A drone's steadied camera, about 0.15 kg with its motors, hangs under the deck from one carrier that also closes its clear cup against dust. Heights are above the camera's centre. The deck's underside is at 54.5 mm; four gel mounts hang from it on a 22 mm radius, at 45° to the centrelines, each 12 mm across and 10 mm high with M3 threads. The yaw motor hangs on the vertical axis: 26 mm across, two M2 threads 16 mm apart, leads through its middle. The cup's top face is at 24.5 mm, with a recess 61.3 mm across and 1.5 mm deep, and six holes for 2.2 mm screws on a 35 mm radius. Motor and cup must both be centred. We build 60 a year.

The mounts fix the top at 44.5 mm and the cup fixes the bottom, so the carrier is a short inverted pot. Its 2 mm roof takes the gel mounts above and the yaw motor below, with a 6 mm hole in the middle for the leads. Left open, that hole and the motor's hollow middle would give dust a way into the cup, nearly 6 mm wide. So once the leads are drawn through, and before the carrier is hung, the hole is closed round them with soft, neutral-curing silicone. We use a paste that doesn't run, and fill only the roof's thickness, 2 mm deep and no deeper, so that the leads can still twist inside the motor.

Screws in clearance holes don't centre anything, so two spigots do. The pot's rim, 61 mm across, enters the cup's recess by 1.3 mm, and a ring of 26.3 mm bore under the roof takes the motor. Both have 0.15 mm of play a side, which suits printed PA12.

The side wall is 1.5 mm thick. A flange covers the cup's rim, and six bosses, 7 mm high with the flange, give the self-cutting screws enough thread. A landing at 3 g pulls with only 0.15 × 9.81 × 3 = 4.4 N, so nothing needs to be heavier.

The part in CadQuery (millimetres):

```python
"""Gimbal hat."""

import cadquery as cq

DECK_T = 2.5
DECK_TOP = 306
DECK_Z = DECK_TOP - DECK_T
CLEAR = {1.6: 1.8, 2: 2.4, 2.2: 2.5, 2.5: 2.9, 3: 3.4, 4: 4.5}
PILOT = {2.2: 1.7, 2.9: 2.3}  # for screws that cut their own thread
FIT = 0.3  # play in a printed seat, across its diameter
WALL = 2
CAMERA_AT = (0, -140, 249)
CUP_R = 30.5
CUP_WALL = 1.5
CUP_FLANGE, CUP_LUG_R, CUP_LUGS, CUP_LUG = (21.5, 24.5), 35, 6, 6.4
SPIGOT_L = 1.3
DAMPER = (12, 10)
DAMPER_R = 22
HAT_TOP = DECK_Z - DAMPER[1] - CAMERA_AT[2]
YAW_MOTOR = (26, 13, 16)

HAT_ROOF = HAT_TOP - WALL
YAW_RIM = YAW_MOTOR[0] + 3

foot = CUP_FLANGE[1] - SPIGOT_L
flange = cq.Workplane("XY", origin=(0, 0, CUP_FLANGE[1]))
cup = cq.Workplane("XY", origin=(0, 0, foot))
roof = cq.Workplane("XY", origin=(0, 0, HAT_ROOF))

hat = (
    flange.circle(CUP_LUG_R).extrude(WALL)
    .union(cup.circle(CUP_R).extrude(HAT_TOP - foot))
    .cut(cup.circle(CUP_R - CUP_WALL).extrude(HAT_ROOF - foot))
    .union(flange.polarArray(CUP_LUG_R, 0, 360, CUP_LUGS).circle(CUP_LUG / 2).extrude(7))
    .cut(flange.polarArray(CUP_LUG_R, 0, 360, CUP_LUGS).circle(PILOT[2.2] / 2).extrude(7))
    .union(roof.circle(YAW_RIM / 2).circle((YAW_MOTOR[0] + FIT) / 2).extrude(-SPIGOT_L))
    .cut(roof.circle(6 / 2).extrude(WALL))  # closed round the leads with soft silicone, no deeper than the roof
    .cut(roof.polarArray(DAMPER_R, 45, 360, 4).circle(CLEAR[3] / 2).extrude(WALL))
    .cut(roof.polarArray(YAW_MOTOR[2] / 2, 0, 360, 2).circle(CLEAR[2] / 2).extrude(WALL))
)

result = hat
```
